This is the fixed foot of a drone's outrunner motor. It carries the stator and both bearings. Datum: the rotor's axis, with z = 0 on the lid it stands on.

The lid is 58 mm wide (y = ±29) and has a locating ring, 46.7 mm outside and 1.5 high. M4 screws come up at (±30, ±29). A 16 mm plug passes through at x = -37.

The stator has a 40 mm bore, is 20 mm high and sits at z = 12.5; its coils hang down to z = 9, from 30 mm radius outward. The 104 mm rotor spins above z = 8. Two 12 × 28 × 8 bearings start at z = 6 and 25.5, with 11.5 mm spacers between their inner and their outer rings, and go in from below. A 46 mm cap, 2 mm thick, holds them with three M3 screws at 18 mm radius.

The rotor pulls up with 220 N and reacts 8.4 N m. The windings need cooling air from outside. Wet, corrosive mist. 2,400 a year.

Everything that matters here is concentric, so the base is turned from 6061-T6 in two set-ups, then drilled, tapped and anodised.

A central tower carries the stator outside and the bearings inside, with a 6 mm wall between. The stator seat is 0.04 mm under 40 to leave room for adhesive. The bearing bore is 0.01 mm under 28 for a light press. At its top a lip closes in to 24 mm and takes the 220 N upward pull, so the cap's screws don't carry it.

The underside is bored to 47 mm, 6 mm deep. That clears the cap and fits over the lid's ring, which centres the motor. The disc is 7 mm thick: full-depth M4 threads, 2 mm of air under the coils and 1 mm under the rotor.

Six 14 mm holes at 38 mm radius open mostly beside the 58 mm lid, so air rises straight into the windings.

The model, in CadQuery:

```python
"""Motor base. The lid's top, z = 0 in the brief, is z = 48 here."""

import math
import cadquery as cq

SIDES = (-1, 1)
MOUNT_TOP = 45
MOTOR_SCREWS = [(a * 30, b * 29) for a in SIDES for b in SIDES]
LID_T = 3
PHASE_X = -37
PHASE_D = 16
MOTOR_D, BASE_Z, BASE_TOP, STATOR_Z, TOWER_TOP = 104, MOUNT_TOP + LID_T, 55, 60.5, 83.5
TOWER_D = 40
TOWER_STEP_D = 54
BEARING_D = 28
BEARING_W = 8
BEARING_Z, LIP_D, BEARING_CAP_D, BEARING_CAP_R = (54, 73.5), 24, 46, 18
BEARING_SEAT_D = BEARING_D - 0.01
COOLING_D, COOLING_R, COOLING_ANGLES = 14, 38, (65, 90, 115)  # air enters under the windings


def polar(radius, degrees):
    return radius * math.cos(math.radians(degrees)), radius * math.sin(math.radians(degrees))


def turned(outside, inside):
    """A body of revolution about z, from its outside and its bore as rising rows of (diameter, z)."""
    points = [(d / 2, z) for d, z in [*outside, *reversed(inside)]]
    return cq.Workplane("XZ").polyline(points).close().revolve(360, (0, 0), (0, 1))


def bores(points, z, d, depth):
    """Round holes of one size, which rise from z."""
    return cq.Workplane("XY", origin=(0, 0, z)).pushPoints(points).circle(d / 2).extrude(depth)


BEARING_TOP = BEARING_Z[1] + BEARING_W
BASE_OUTSIDE = [(MOTOR_D - 10, BASE_Z), (MOTOR_D, BASE_Z + 3), (MOTOR_D, BASE_TOP), (TOWER_STEP_D, BASE_TOP), (TOWER_STEP_D, STATOR_Z),
                (TOWER_D - 0.04, STATOR_Z), (TOWER_D - 0.04, TOWER_TOP - 1), (TOWER_D - 2, TOWER_TOP)]
BASE_INSIDE = [(BEARING_CAP_D + 1, BASE_Z), (BEARING_CAP_D + 1, BEARING_Z[0]), (BEARING_D + 1, BEARING_Z[0]), (BEARING_SEAT_D, BEARING_Z[0] + 0.5),
               (BEARING_SEAT_D, BEARING_TOP), (LIP_D, BEARING_TOP), (LIP_D, TOWER_TOP)]
BEARING_CAP_SCREWS = [polar(BEARING_CAP_R, angle) for angle in (0, 120, 240)]
COOLING_HOLES = [polar(COOLING_R, side * angle) for side in SIDES for angle in COOLING_ANGLES]

base = (
    turned(BASE_OUTSIDE, BASE_INSIDE)
    .cut(bores(MOTOR_SCREWS, BASE_Z, 4, BASE_TOP - BASE_Z))
    .cut(bores(BEARING_CAP_SCREWS, BEARING_Z[0], 3, 6.5))
    .cut(bores([(PHASE_X, 0)], BASE_Z, PHASE_D, BASE_TOP - BASE_Z))
    .cut(bores(COOLING_HOLES, BASE_Z, COOLING_D, BASE_TOP - BASE_Z))
)

result = base
```
